The handle of a 160 A fuse switch turns in this part, which lifts it clear of the fuse covers. Origin where handle axis (y, forwards) and drive axis (x, right) cross; z up, mm.
- Drive case: face at y 25, screw pilots at (−13.5, 45.6) and (13.5, −45.6), driven from the front.
- Covers start at x 18.1.
- Handle: 14 mm hub, y 81 to 108.5. Its rib, 4 wide, radius 10.7, back to y 103, points left in OFF. Stop it 90° clockwise and 45° anticlockwise, at 7 Nm.
- Padlock pin: x 7.4 to 16.2, z 0 to 3.6, enters from the front, in OFF only, at least 2.6 deep; handle forced with 21 Nm.
- Detent slider: 9.6 wide, y 81.7 to 88.4, z −5.8 to −38.5, sliding 2 down, within a finger's reach; spring below it to z −48.5. It has a slot 6.3 wide, z −28.4 to −36.6, for a post with a 2.9 mm tapping screw, and on its front a finger pad 6.1 wide, z −17.6 to −25.5, whose lip reaches y 91.4.
- Inside, an arm of radius 14.6 swings at y 50 to 53; a bar leaves rightwards at y 34 to 38, z 2 to 7.2.
- 20,000 a year.

A hollow box with a collar on its front does this in one moulding of PA6-GF30 V0. Parted at y 33.5, where two hooked lugs stand out, it needs no slides. The box is 34 mm wide with 2 mm walls, which leaves 1.1 mm to the covers and room for the swinging arm.

Two opposite corners are grooved along their length, so a screwdriver reaches the screws at y 33.5. The opening for the bar is a notch in the rear edge, so the pedestal can be set over a bar already in place.

The collar's 6 mm deep pocket lets the handle's rib turn 135° and stops it at both ends: 7 Nm / 8.9 mm = 790 N, about 43 MPa.

The padlock pin enters a 3.9 mm keyway that lines up only in OFF. At 21 Nm it pushes with 21 / 0.0118 = 1.8 kN, or 78 MPa over 8.8 × 2.6 mm, so solid cheeks over 3 mm thick flank the keyway. This needs a test.

Behind the front wall a post and ribs guide the slider, and a window gives the finger access.

The model, in build123d:

```python
"""Pedestal. Its front faces -y here, so the brief's y 25 lies at -25."""

from contextlib import contextmanager
from math import cos, radians, sin
from build123d import *

FRONT = Plane.XZ
TOP = Plane.XY
CUT = Mode.SUBTRACT
DRAFT = 0.5
ON, TEST = 90, 45
LID_FRONT = 25
WALL = 2
PEDESTAL_SCREWS = [(-13.5, 45.6), (13.5, -45.6)]
PILOT = 2.3
SCREW_HOLE = 3.2
BAR_FRONT = 38
BAR_LOW = 2
BAR_TOP = 7.2
PEDESTAL_W, PEDESTAL_TOP, PEDESTAL_FRONT, PEDESTAL_PARTING = 34, 51, 90.5, 33.5
HOOK_W, HOOK_TOP, HOOK_LIP = 23.5, 62.5, 5
COLLAR_R, COLLAR_FRONT, SPIGOT_R = 16.4, 108.5, 7
COLLAR_POCKET, STOP_RIB_R, STOP_RIB_W = 6, 10.7, 4
HANDLE_R = 14.2
LOCK_SIDES = (0, 3.6)
SLIDER_W, SLIDER_SLOT = 6.5, (-27.5, -17.5)
SLIDER_DEEP = 6.6
SLIDER_BODY = 9.6
SLIDER_POST = 6
SLIDER_SCREW_Z = -33.5
SLIDER_MID = PEDESTAL_FRONT - WALL - 0.15 - SLIDER_DEEP / 2
POST_END = SLIDER_MID - SLIDER_DEEP / 2 - 0.15


@contextmanager
def prism(plane, start, end, mode=Mode.ADD, draft=DRAFT):
    """Extrudes the sketch drawn inside from start to end; it narrows on the way by the draft."""
    root = plane.offset(start)
    with BuildSketch(root, mode=Mode.PRIVATE) as sketch:
        yield
    way = plane.z_dir * (end - start)
    bodies = [Solid.extrude(face, way) for face in sketch.sketch.faces()]
    if draft:
        upright = lambda face: abs(face.normal_at().dot(plane.z_dir)) < 0.01
        bodies = [body.draft(body.faces().filter_by(upright), Plane(root.origin, z_dir=way), draft) for body in bodies]
    add(bodies, mode=mode)


def rect(u0, u1, v0, v1, r=0, mode=Mode.ADD):
    with Locations(((u0 + u1) / 2, (v0 + v1) / 2)):
        if r:
            RectangleRounded(abs(u1 - u0), abs(v1 - v0), r, mode=mode)
        else:
            Rectangle(abs(u1 - u0), abs(v1 - v0), mode=mode)


def rounds(d, *places, mode=Mode.ADD):
    with Locations(*places):
        Circle(d / 2, mode=mode)


def polar(r, angle):
    return r * cos(radians(angle)), r * sin(radians(angle))


def sector(r, start, end, mode=Mode.ADD):
    arc = Edge.make_three_point_arc(polar(r, start), polar(r, (start + end) / 2), polar(r, end))
    add(Face(Wire([Edge.make_line((0, 0), arc @ 0), arc, Edge.make_line(arc @ 1, (0, 0))])), mode=mode)


def pedestal_section(inset):
    """The box with a groove for the screwdriver along two corners."""
    rect(inset - PEDESTAL_W / 2, PEDESTAL_W / 2 - inset, inset - PEDESTAL_TOP, PEDESTAL_TOP - inset, r=0.8)
    for x, z in PEDESTAL_SCREWS:
        way, r = x / abs(x), 3.4 + inset
        rect(x - way * r, x + way * 20, z + way * r, z - way * 20, r=r, mode=CUT)


floor, parting, cheeks = PEDESTAL_FRONT - WALL, PEDESTAL_PARTING, (LOCK_SIDES[0] - 3.5, LOCK_SIDES[1] + 3.5)
with BuildPart() as part:
    with prism(FRONT, parting, PEDESTAL_FRONT):
        pedestal_section(0)
    with prism(FRONT, parting, LID_FRONT):
        RectangleRounded(PEDESTAL_W, 2 * PEDESTAL_TOP, 0.8)
    for z in (-1, 1):  # hooked lugs, each clear of its screw
        sides = z * (1.7 - HOOK_W / 2), z * HOOK_W / 2
        with prism(FRONT, parting, parting + WALL, draft=0):
            rect(*sides, z * (PEDESTAL_TOP - 1), z * HOOK_TOP)
            rect(-2.5, 2.5, z * PEDESTAL_TOP, z * (PEDESTAL_TOP + 1.8), mode=CUT)
        with prism(FRONT, parting, LID_FRONT - 1):
            rect(*sides, z * (HOOK_TOP - HOOK_LIP), z * HOOK_TOP)
        with prism(FRONT, LID_FRONT - 1, parting, CUT):
            rect(-8.5, 8.5, z * (HOOK_TOP - HOOK_LIP + 1.6), z * (HOOK_TOP - 1.6))
    with prism(FRONT, LID_FRONT, floor, CUT):
        pedestal_section(WALL)
    with BuildSketch(TOP):  # collar
        with BuildLine():
            wall = ThreePointArc((COLLAR_R, -PEDESTAL_FRONT), (COLLAR_R - 0.6, -99.5), (HANDLE_R, -COLLAR_FRONT))
            Polyline(wall @ 1, (0, -COLLAR_FRONT), (0, -PEDESTAL_FRONT), wall @ 0)
        make_face()
    revolve(axis=Axis.Y)
    with prism(FRONT, PEDESTAL_FRONT, COLLAR_FRONT):  # cheeks for the lock pin
        rect(SPIGOT_R, COLLAR_R + 0.05, *cheeks, r=1)
    with prism(FRONT, floor, COLLAR_FRONT - 10, CUT, 2):
        Circle(COLLAR_R - 3)
        Circle(SPIGOT_R + 1.8, mode=CUT)
    with prism(FRONT, COLLAR_FRONT - 10, COLLAR_FRONT - WALL, CUT, 2):
        sector(COLLAR_R - 3.6, 180 + TEST + 25, 540 - ON - 25)  # cored deeper, clear of the stops
        Circle(SPIGOT_R + 2.4, mode=CUT)
        rect(0, COLLAR_R, *cheeks, mode=CUT)
    with prism(FRONT, COLLAR_FRONT, floor, CUT):
        Circle(SPIGOT_R + 0.2)
    with prism(FRONT, COLLAR_FRONT, COLLAR_FRONT - COLLAR_POCKET, CUT):  # stops the handle's rib in ON and Test
        sector(2 * STOP_RIB_R, 180 - ON, 180 + TEST)
        for turn in (-ON, TEST):
            with Locations(Rot(Z=turn)):
                rect(-2 * STOP_RIB_R, 0, 0.13 - STOP_RIB_W / 2, STOP_RIB_W / 2 - 0.13)
        Circle(STOP_RIB_R + 0.3, mode=Mode.INTERSECT)
    with prism(FRONT, COLLAR_FRONT, COLLAR_FRONT - COLLAR_POCKET, CUT):  # takes the lock pin in OFF
        rect(0, COLLAR_R + 1, LOCK_SIDES[0] - 0.15, LOCK_SIDES[1] + 0.15)
    with prism(FRONT, COLLAR_FRONT, COLLAR_FRONT - 8, CUT):  # notch at the left, where the handle's pointer stands in OFF
        rect(-COLLAR_R - 1, -12.5, -3, 3)
    with prism(FRONT, PEDESTAL_FRONT, floor, CUT, 0):
        rect(-SLIDER_W / 2, SLIDER_W / 2, *SLIDER_SLOT)
    with prism(FRONT, floor, POST_END):  # the slider's post and guides, and its spring's nest
        rounds(SLIDER_POST, (0, SLIDER_SCREW_Z))
        for x in (-1, 1):
            rect(x * (SLIDER_BODY / 2 + 0.1), x * (SLIDER_BODY / 2 + 1.5), -12.8, -20)
            rect(x * 3.5, x * 4.8, -43, 1 - PEDESTAL_TOP)
    with prism(FRONT, POST_END, floor + 0.6, CUT, 0):
        rounds(PILOT, (0, SLIDER_SCREW_Z))
    with prism(FRONT, parting, LID_FRONT, CUT, 0):
        rounds(SCREW_HOLE, *PEDESTAL_SCREWS)
    with prism(FRONT, LID_FRONT, BAR_FRONT + 0.3, CUT):  # gate for the lock bar
        rect(10, PEDESTAL_W, BAR_LOW - 0.3, BAR_TOP + 0.3)

result = part.part
```
